At the lower end of a drone motor's rotor we need a piece that sets 14 magnets at even spacing and height while they are bonded into a steel ring, and then stays there at 6,200 rpm. Heights are from the motor's seat: the steel ring, 42 mm outside and 38.6 mm in the bore, starts at 7.5 mm; each magnet spans 21 degrees, starts at 8.5 mm and lies between 17.8 and 19.28 mm radius; the fixed stator, 35 mm across, also starts at 8.5 mm; and the fixed base, 42 mm across, ends at 4 mm. Plan on 600 a year, and keep magnetic flux from leaking between neighbouring magnets.

Steel teeth between the magnets would short their flux, so this is aluminium, turned from 6061 tube and then milled.

A flange 42 mm across sits against the end of the steel ring. It reaches down to 5 mm, 1 mm clear of the fixed base. A 38.56 mm spigot goes up into the bore, with 0.04 mm of play for the bond. The 36 mm bore passes the stator with 0.5 mm to spare all round.

The top of the spigot is a comb. Fourteen pockets, each 21.5 degrees wide, are cut down to 8.5 mm, and their floors set the magnets' height. Each magnet has a quarter of a degree of play on either side. The teeth between are 1.5 mm high and about 1.4 mm wide, enough to keep neighbours apart while the adhesive sets. After that the bond holds the magnets and the comb carries almost nothing.

The part in build123d (millimetres):

```python
"""Seat ring. Each magnet stands in a pocket of its comb, which keeps the poles evenly apart while they are bonded."""

from build123d import *

MOTOR_D = 42
STATOR_D = 35
STATOR_Z = 8.5
MAGNETS = 14
MAGNET_T = 1.5
AIR_GAP = 0.3
COMB_ARC, COMB_H = 21.5, 1.5
RING_BORE = STATOR_D + 2 * (AIR_GAP + MAGNET_T)  # leaves the steel behind the magnets thick enough to carry their flux unsaturated
RING_Z = 7.5
SEAT_RING_Z = 5
SPIGOT_BORE = 36
BOND = 0.04  # play of a bonded round seat


def turned(*profile):
    """A body of revolution about z through (diameter, height) points."""
    with BuildPart() as p:
        with BuildSketch(Plane.XZ):
            Polygon(*[(d / 2, z) for d, z in profile], align=None)
        revolve(axis=Axis.Z)
    return p.part


def sector(r0, r1, angle):
    with BuildSketch() as s:
        with BuildLine():
            inner, outer = CenterArc((0, 0), r0, -angle / 2, angle), CenterArc((0, 0), r1, -angle / 2, angle)
            Line(inner @ 0, outer @ 0)
            Line(inner @ 1, outer @ 1)
        make_face()
    return s.sketch


SEAT_RING_OUTSIDE = [(MOTOR_D - 0.6, SEAT_RING_Z), (MOTOR_D, SEAT_RING_Z + 0.3), (MOTOR_D, RING_Z), (RING_BORE - BOND, RING_Z), (RING_BORE - BOND, STATOR_Z + COMB_H)]

with BuildPart() as p:
    add(turned(*SEAT_RING_OUTSIDE, (SPIGOT_BORE, STATOR_Z + COMB_H), (SPIGOT_BORE, SEAT_RING_Z)))
    with BuildSketch(Plane.XY.offset(STATOR_Z)):
        with PolarLocations(0, MAGNETS):
            add(sector(STATOR_D / 2, MOTOR_D / 2, COMB_ARC))
    extrude(amount=COMB_H, mode=Mode.SUBTRACT)

result = p.part
```
